Two ring magnets on a motor's tail give its speed voltage and rotor position. They must keep a fixed angle to each other, yet be turned together on the shaft for timing and then locked. Datum: the shaft's shoulder, 20 mm across.

- Shaft: 14.98 mm from the datum to 48.
- Speed magnet: bore 30 with a flat 14.2 mm from the axis, outside 41, from 7 to 15.
- Position magnet: bore 24 with a flat 11.2 mm from the axis, outside 41, from 29.5 to 33.5. Both flats face the same way.
- Both magnets slide on from the rear and are glued.
- A fixed board with a 27 mm hole stands at 36 to 37.6; locking must be done from behind it.
- 3,000 rpm, both ways. 3,000 needed each year.

One turned piece carries both magnets, so their angle depends on two milled flats and not on the fitter. The seats step down toward the rear, 29.94 then 23.94 mm, which lets each magnet slide on from that side and stop against a shoulder, at 7 and at 29.5. The first shoulder is a 34 mm collar.

The flats are cut 14.17 and 11.17 mm from the axis, 0.03 short of the magnets' own. That leaves room for glue and little for turning.

The bore is 15 mm, a sliding fit, and the hub butts on the shaft's shoulder, so timing changes only the angle. At 45 mm long it passes through the board's hole. Two M4 set screws, 90° apart at 41.5, are then in reach behind the board.

Free-cutting steel turns and taps quickly, and carries flux behind the speed magnet.

The part in CadQuery (millimetres):

```python
"""Tacho hub."""

import cadquery as cq

LEAD = 0.5  # lead-in chamfers
SHEET = 0.5
TACHO_SEAT_D, TACHO_SEAT_AT = 15, 214
SLIP = 0.02
TACHO_AT = 220
TACHO_SHEETS = 20
TACHO_L = SHEET * TACHO_SHEETS
TACHO_MAGNET, HALL_MAGNET, HALL_MAGNET_AT = (30, 41, 8), (24, 41, 4), 243.5
HUB_COLLAR_D, HUB_L, HUB_FLAT, SET_SCREW_AT, SET_SCREW_ANGLES = 34, 45, 0.8, 255.5, (150, 240)


def hub_steps():
    """Outside diameter and end of each step of the tacho hub."""
    return [(HUB_COLLAR_D, TACHO_AT + (TACHO_L - TACHO_MAGNET[2]) / 2 - TACHO_SEAT_AT), (TACHO_MAGNET[0] - 3 * SLIP, HALL_MAGNET_AT - TACHO_SEAT_AT), (HALL_MAGNET[0] - 3 * SLIP, HUB_L)]


def hub_cuts():
    bore, steps = TACHO_SEAT_D / 2, hub_steps()
    starts = [0] + [end for _, end in steps]
    outside = [c for (d, end), start in list(zip(steps, starts))[::-1] for c in ((d / 2 - LEAD, end), (d / 2, end - LEAD), (d / 2, start))]
    return outside, [(bore + LEAD, 0), (bore, LEAD)]


def hub_flats():
    """Distance from the axis and start of the flat on each magnet's seat."""
    return [(bore / 2 - HUB_FLAT - 1.5 * SLIP, start) for (bore, _, _), (_, start) in zip((TACHO_MAGNET, HALL_MAGNET), hub_steps())]


outside, lead_in = hub_cuts()
hub = (
    cq.Workplane("XZ")
    .polyline([*outside, *lead_in, (TACHO_SEAT_D / 2, HUB_L)])
    .close()
    .revolve(360, (0, 0, 0), (0, 1, 0))
)
for x, start in hub_flats():
    hub = hub.cut(
        cq.Workplane("XY", origin=(x, 0, start))
        .box(HUB_COLLAR_D, HUB_COLLAR_D, HUB_L, centered=(False, True, False))
    )
for angle in SET_SCREW_ANGLES:
    hub = hub.cut(
        cq.Workplane("YZ", origin=(0, 0, SET_SCREW_AT - TACHO_SEAT_AT))
        .circle(2)
        .extrude(HUB_COLLAR_D)
        .rotate((0, 0, 0), (0, 0, 1), angle)
    )

result = hub
```
